Air enters a small ducted fan at its front, and fingers must not. Distances run from the centre of the duct's front face. The duct is a tube 75 mm across outside, with a 3.4 mm hole on each of two opposite sides, 7 mm behind the face, for cable ties 2.5 x 1 mm. The propeller's stud ends 15 mm behind the face and the blades begin at 20 mm. The duct tilts about an axis 38 mm behind the face, and the arm that carries it has its base 60 mm from that axis, so everything must turn inside that radius. A screw head 5.5 mm wide stands on the base, 20.5 mm to one side of the duct's axis; with its washer it is 3.5 mm high, so its top is 56.5 mm from the tilt axis. A 12 mm test finger must stay out, with a push of 20 N. The part must come off for cleaning and bear some warmth from the motor. Twenty a year are needed.

The mesh has hexagonal cells 11 mm across flats on a 12.5 mm pitch. The 12 mm finger stops, while (11 / 12.5)² = 77% of a whole cell's area stays open to the air. The ribs are 1.5 mm wide and 3 mm deep, since depth stiffens them without closing the inlet. Whether they bear 20 N in the middle is to be tested; the stud is 15 mm away if they sag.

A skirt reaches 10 mm down over the duct with 0.4 mm of play a side. It is 81 mm outside and covers the duct's tie holes with holes of its own. Two ties pass through both and over the rim, so the cap comes off with a pair of cutters.

With its edge chamfered, the front corner turns 57 mm from the tilt axis, 3 mm inside the limit. The screw head begins 20.5 - 2.75 = 17.75 mm to the side, where the round corner turns only √(41² + 39.7² - 17.75²) = 54.2 mm from the axis and clears the head by 2.3 mm. PETG stands the warmth better than PLA. Printed with the mesh on the bed, the cap needs no supports under its ribs.

CAD program (build123d, mm):

```python
"""Cap. Mesh on z = 0, skirt upward. The duct's front face lies at z = 3, and z runs toward the duct's rear; TIE_Z counts from the duct's rear end."""

import math
from build123d import *

SLIP = 0.4  # a side, where one printed piece slides in another
LEAD_IN = 0.5
DUCT_D = 75
DUCT_L = 79
DUCT_R = DUCT_D / 2
TIE_HOLE, TIE_Z = 3.4, 72
CAP_D, CAP_H, CAP_T, CAP_RIM = 81, 13, 3, 2.2
CAP_PITCH, CAP_RIB = 12.5, 1.5
CAP_EDGE, SKIRT_EDGE = 0.8, 1.2
BOTTOM = (Align.CENTER, Align.CENTER, Align.MIN)


def honeycomb(pitch, rib, field, shift=0.0):
    """Hexagonal cells within a field, corners along y; scraps of cells at its edge stay closed."""
    count = math.ceil(field.bounding_box().size.X / pitch / 1.5)
    rows = range(-count, count + 1)
    with BuildSketch(mode=Mode.PRIVATE) as cells:
        with Locations(*[((i + j % 2 / 2 + shift) * pitch, j * pitch * math.sin(math.radians(60))) for i in rows for j in rows]):
            RegularPolygon((pitch - rib) / 2, 6, major_radius=False, rotation=30)
        add(field, mode=Mode.INTERSECT)
    return [cell for cell in cells.faces() if cell.area > pitch**2 / 12]


with BuildPart() as cap:
    Cylinder(CAP_D / 2, CAP_H, align=BOTTOM)
    chamfer(cap.edges().group_by(Axis.Z)[0], CAP_EDGE)
    fillet(cap.edges().group_by(Axis.Z)[-1], SKIRT_EDGE)
    with Locations((0, 0, CAP_H)):
        Hole(DUCT_R + SLIP, CAP_H - CAP_T)
    chamfer(cap.edges().group_by(Axis.Z)[-1].sort_by(SortBy.RADIUS)[0], LEAD_IN)
    with BuildSketch(mode=Mode.PRIVATE) as field:
        Circle(CAP_D / 2 - CAP_RIM)
    with BuildSketch():
        add(honeycomb(CAP_PITCH, CAP_RIB, field.sketch, 0.5))
    extrude(amount=CAP_T, mode=Mode.SUBTRACT)
    with BuildSketch(Plane.XZ):
        with Locations((0, DUCT_L + CAP_T - TIE_Z)):
            Circle(TIE_HOLE / 2)
    extrude(amount=CAP_D, both=True, mode=Mode.SUBTRACT)

result = cap.part
```
